An artificial hand slides on a steel pilot and must be released with one small key. This part holds it on. It goes in from the rim of the hand's end disc, 58 mm across, through a radial hole: M3 for the first 7.5 mm, then 2.5 mm wide as far as the pilot, 22 mm in. The pilot, 13.98 mm across, has a 90° conical dimple, 3 mm wide. The dimple's centre lies 0.2 mm nearer the forearm than the hole, so that tightening should pull the disc up against its shoulder. Hand and load pull along the arm with about 10 N; a separate pin takes the twist. Nothing may stand out of the rim, where sleeves and fingers rub. We make twenty arms a year, with one each.

The hole sets the form: a long pin with thread only at its outer end. The M3 thread is 5 mm long. Beyond it the shank is 2.3 mm, which passes the 2.5 mm bore freely.

The point is a 90° cone to match the dimple. Because the dimple sits 0.2 mm off, the cone bears on one flank and wedges the disc against its shoulder, so the joint has no shake. The tip is cut off at 0.8 mm, so that it seats on the cone and not on the bottom.

Overall it is 22.1 mm long, and the head end lies 0.8 mm below the rim. A 1.5 mm hexagon socket, 1.6 mm deep, takes the key.

I turn it from 303, which cuts freely and resists rust. It is slender, so the lathe works in light cuts from the point back.

The part in build123d (millimetres):

```python
"""Hand screw. Threaded only near the disc's rim; its cone point holds the hand on the pilot."""

import math
from build123d import *

PILOT_D = 13.98
DIMPLE_D, DIMPLE_DRAW = 3, 0.2  # the dimple lies that much nearer the forearm than the hand screw, whose point so draws the disc against its shoulder
BALL_PLUG_KEY_DEEP = 1.6
DISC_D = 58
HAND_SCREW = 3
HAND_SCREW_SUNK = 0.8
HAND_SCREW_THREAD = 5
HAND_SCREW_SHANK = 2.3
HAND_SCREW_TIP = 0.8


def polar(r, bearing, z=0):
    return Vector(r * math.sin(math.radians(bearing)), -r * math.cos(math.radians(bearing)), z)


def section(profile):
    """The half section of a turned piece."""
    with BuildSketch(Plane.XZ) as half:
        with BuildLine():
            Polyline(*profile, close=True)
        make_face()
    return half.sketch


def hole(at, along, d, depth, **more):
    return dict(at=tuple(Vector(at)), along=tuple(Vector(along).normalized()), d=d, depth=depth, **more)


def drill(holes):
    """Cuts holes into the part that is being built: drill points of 118 degrees unless the floor is flat, threads at their major diameter."""
    for h in holes:
        r, wide = h["d"] / 2, h.get("tap", h.get("ream", h["d"])) / 2
        deep, sink = h.get("tap_depth", h["depth"] - 0.5 * ("ream" in h)), h.get("countersink", 2 * wide) / 2
        wall = [(sink, -1), (sink, 0), (wide, sink - wide), (wide, deep), (r, deep), (r, h["depth"])]
        shape = Solid.revolve(section([(0, -1), *dict.fromkeys(wall), (0, h["depth"] + 0.6 * r * ("flat" not in h))]).face(), 360, Axis.Z)
        add(Plane(h["at"], z_dir=h["along"]) * shape.clean(), mode=Mode.SUBTRACT)


HAND_SCREW_APEX = (DISC_D - PILOT_D + DIMPLE_D) / 2 - DIMPLE_DRAW  # down its hole
HAND_SCREW_KEY, HAND_SCREW_END = 1.5, HAND_SCREW_SUNK + HAND_SCREW_THREAD
HAND_SCREW_OUTSIDE = [(HAND_SCREW / 2 - 0.3, HAND_SCREW_SUNK), (HAND_SCREW / 2, HAND_SCREW_SUNK + 0.3), (HAND_SCREW / 2, HAND_SCREW_END), (HAND_SCREW_SHANK / 2, HAND_SCREW_END),
                      (HAND_SCREW_SHANK / 2, HAND_SCREW_APEX - HAND_SCREW_SHANK / 2), (HAND_SCREW_TIP / 2, HAND_SCREW_APEX - HAND_SCREW_TIP / 2)]


def hexagon(flats, z, height, mode=Mode.ADD):
    add(Pos(0, 0, z) * Solid.extrude(Face(Wire.make_polygon([polar(flats / math.sqrt(3), 60 * k + 30) for k in range(6)])), (0, 0, height)), mode=mode)


profile = HAND_SCREW_OUTSIDE
key = HAND_SCREW_KEY
deep = BALL_PLUG_KEY_DEEP
holes = ()

with BuildPart() as screw:
    revolve(section([(0, profile[0][1]), *profile, (0, profile[-1][1])]))
    hexagon(key, profile[0][1], deep, Mode.SUBTRACT)
    drill([hole((0, 0, profile[0][1]), (0, 0, 1), key, deep + 0.3), *holes])

result = screw.part
```
